This part holds the stud on which a gauge's two limit pointers turn, brings them their common feed of 1 A at up to 380 V, and stops them at the ends of their range.

Origin is the stud's axis, y up, with depth from the front face of the plastic column it rests on. The column runs from y = -12 to -38 and is 16 mm wide below y = -24; its front edges are square. Its front has pilot holes for 2.2 mm screws at y = -15 and -27. Its right flank has M3 threads at y = -33, 7.2 and 18.6 mm behind the front; the feed wire's tag goes to the rear one. The stud's shank is 3.2 mm in diameter.

Each pointer has a 2 mm setting pin, 15.7 mm from the axis, which passes beside your part. Stop it when its centre is 28.6° to either side of straight down. The setting finger may land on a pin with about 1 N.

Indoors and in sheds, -60 to +60 °C; 10,000 a year.

Holder, conductor and stop can be one piece of sheet, so the feed crosses no extra joint. It is blanked and bent from 1 mm nickel silver, which conducts without plating and is stiff enough for the overhang.

The pins set the width. At 28.6° a pin's centre is 15.7 x sin 28.6° = 7.5 mm from the middle; less its radius of 1 mm, the edge must lie at 6.5 mm. So the plate is 13 mm wide. Its end is rounded round the stud, inside the pins' path.

The worst load is 1 N on a pin straight above the stud, 28 mm from the column's edge. 28 N·mm / (13 x 1² / 6 mm³) = 13 MPa, which is low.

An ear folds down 90° onto the column's right flank with two 3.4 mm holes, and its rear one is the common terminal. Over a square edge, plate and ear cannot both lie flat on the column: the bend's inside radius is 1 mm, so the edge runs 1.41 - 1 = 0.41 mm into it. The column's designer is therefore asked for a 1 mm x 45° chamfer on the right front edge, all along it below y = -24. The chamfer passes 0.71 mm from the bend's axis, 1 - 0.71 = 0.29 mm clear of the sheet, and ends where the flats of plate and ear begin, so both seat. Two 2.4 mm holes in the front take the small screws. The stud's hole is 3.3 mm, close enough to centre the shank before it is staked.

CAD program (FreeCAD, mm):

```python
"""Bridge."""

import FreeCAD as App
import Part
from FreeCAD import Vector
import math

COLUMN_W = 16
BRIDGE_Z = 66.8
TERMINAL_Y, TERMINAL_Z, BRIDGE_W, BRIDGE_SCREWS = -33, (48.2, 59.6), 13, [(0, -15), (0, -27)]
BRIDGE_END = -40


def profile(corners):
    """A closed face through corners (x, y, z, radius)."""
    points = [Vector(*c[:3]) for c in corners]
    bends = []  # start, middle and end of each corner
    for i, p in enumerate(points):
        radius = corners[i][3]
        if not radius:
            bends.append((p, p, p))
            continue
        a = (points[i - 1] - p).normalize()
        b = (points[(i + 1) % len(points)] - p).normalize()
        angle = a.getAngle(b) / 2
        setback = radius / math.tan(angle)
        middle = p + (a + b).normalize() * (radius / math.sin(angle) - radius)
        bends.append((p + a * setback, middle, p + b * setback))
    edges = []
    for i, (start, middle, end) in enumerate(bends):
        edges.append(Part.LineSegment(bends[i - 1][2], start).toShape())
        if corners[i][3]:
            edges.append(Part.Arc(start, middle, end).toShape())
    return Part.Face(Part.Wire(edges))


def bridge(t=1, r=1):
    """The front plate of the contact unit; its ear is the common terminal"""
    half, knee = BRIDGE_W / 2, COLUMN_W / 2 - r
    rear, front = (z - BRIDGE_Z for z in TERMINAL_Z)
    low, high = TERMINAL_Y - 3.4, TERMINAL_Y + 3.4

    plate = profile([(-half, BRIDGE_END, 0, 0.5), (half, BRIDGE_END, 0, 0.5),
                     (half, low, 0, 0.4), (knee, low, 0, 0), (knee, high, 0, 0), (half, high, 0, 0.4),
                     (half, half, 0, 6.4), (-half, half, 0, 6.4)]).extrude(Vector(0, 0, t))

    # the bend, a quarter ring about an axis along y; it needs a 1 mm chamfer on the column's edge
    axis, x, z = Vector(knee, low, -r), Vector(1, 0, 0), Vector(0, 0, 1)
    inner, outer = (Part.Arc(axis + z * radius, axis + (x + z) * (radius * math.sqrt(0.5)), axis + x * radius).toShape()
                    for radius in (r, r + t))
    sides = [Part.LineSegment(axis + v * r, axis + v * (r + t)).toShape() for v in (x, z)]
    section = Part.Face(Part.Wire([inner, sides[0], outer, sides[1]]))
    bend = section.extrude(Vector(0, high - low, 0))

    # the ear hangs down from the bend
    ear = [(3.4, -r, 0), (3.4, front - 3.4, 0.5), (1, front - 3.4, 0.5),
           (1, rear + 3.4, 0.5), (3.4, rear + 3.4, 0.5), (3.4, rear - 3.4, 0.5)]
    flange = profile([*[(knee + r, TERMINAL_Y - y, z, c) for y, z, c in ear],
                      *[(knee + r, TERMINAL_Y + y, z, c) for y, z, c in ear[::-1]]]).extrude(Vector(t, 0, 0))

    holes = [Part.makeCylinder(d / 2, t + 2, Vector(x, y, -1))
             for d, x, y in [(3.3, 0, 0), *[(2.4, *p) for p in BRIDGE_SCREWS]]]
    holes += [Part.makeCylinder(3.4 / 2, t + 2, Vector(knee + r - 1, TERMINAL_Y, z), Vector(1, 0, 0))
              for z in (front, rear)]
    return plate.fuse([bend, flange]).removeSplitter().cut(holes)


result = bridge()
Part.show(result)
```
